This piece carries a drone's rotor arm from the frame socket to the folding joint. Measure along its axis from the shoulder at the bottom of the socket.

- The socket's bore is 50.2 mm and runs from 0 to 61 mm. A vertical M6 bolt crosses it at 18 mm.
- The hinge casting clamps round the piece with a 50.1 mm bore from 152 to 218 mm, where a lip stops it. An M5 locating screw enters horizontally from one side at 200 mm.
- Cables and a hose run through the middle and need a 36 mm circle. At the M6 bolt they part and pass on either side of its 9 mm nylon sleeve.

The rotor lifts with up to 402 N at 747 mm, square to the axis, in the vertical plane. The piece works outdoors in rain and spray mist. We need 6,000 a year.

Bending decides this part. At the socket's mouth the lever is 747 − 61 = 686 mm, so the moment is 276 N m. A 50 mm tube with a 1.5 mm wall has a section modulus of 2,690 mm³ and sees 102 MPa, far below the yield of 7075-T6. It weighs about 140 g, and its 47 mm bore leaves ample room for the cables.

The tube is sawn to 217.5 mm, which leaves 0.5 mm of end play between shoulder and lip. Its outside is ground to h9, because one end is glued into a bore with 0.1 mm all round and the other is clamped in a bore only 0.1 mm larger.

The 6.2 mm bolt hole passes through top and bottom, where bending is highest, but it lies inside the socket. The 5.3 mm locating hole goes through one side only, on the neutral axis for lift. Both are drilled in a jig before anodising.

CAD program (build123d, mm):

```python
"""Stub tube. The origin lies on its axis in the plane of the fold, 222 mm from the socket's shoulder; x points outward along the arm, z up."""

import math
from build123d import *

STUB_REACH = 256
TUBE_D = 50
TUBE_WALL = 1.5
TUBE_BORE = TUBE_D - 2 * TUBE_WALL
STUB_SEAT = 34
SOCKET_BOLT_X = 52
HINGE_LIP = 4
CLOCK_X = 22
CUT = Mode.SUBTRACT


def tan(degrees):
    return math.tan(math.radians(degrees))


def boss(at, along, d, length, draft=0, mode=Mode.ADD):
    """A round boss on the part being built; draft narrows it away from its foot."""
    plane = Plane(origin=at, z_dir=along)
    add(Solid.make_cone(d / 2, d / 2 - length * tan(draft), length, plane) if draft else Solid.make_cylinder(d / 2, length, plane), mode=mode)


def hole(at, along, d, depth, draft=0):
    boss(at, along, d, depth, draft, CUT)


STUB_ENDS = (STUB_SEAT - STUB_REACH + 0.5, -HINGE_LIP)


def tube(ends):
    boss((ends[0], 0, 0), (1, 0, 0), TUBE_D, ends[1] - ends[0])
    hole((ends[0], 0, 0), (1, 0, 0), TUBE_BORE, ends[1] - ends[0])


with BuildPart() as stub:
    tube(STUB_ENDS)
    hole((SOCKET_BOLT_X - STUB_REACH, 0, 30), (0, 0, -1), 6.2, 60)
    hole((-CLOCK_X, 30, 0), (0, -1, 0), 5.3, 10)

result = stub.part
```
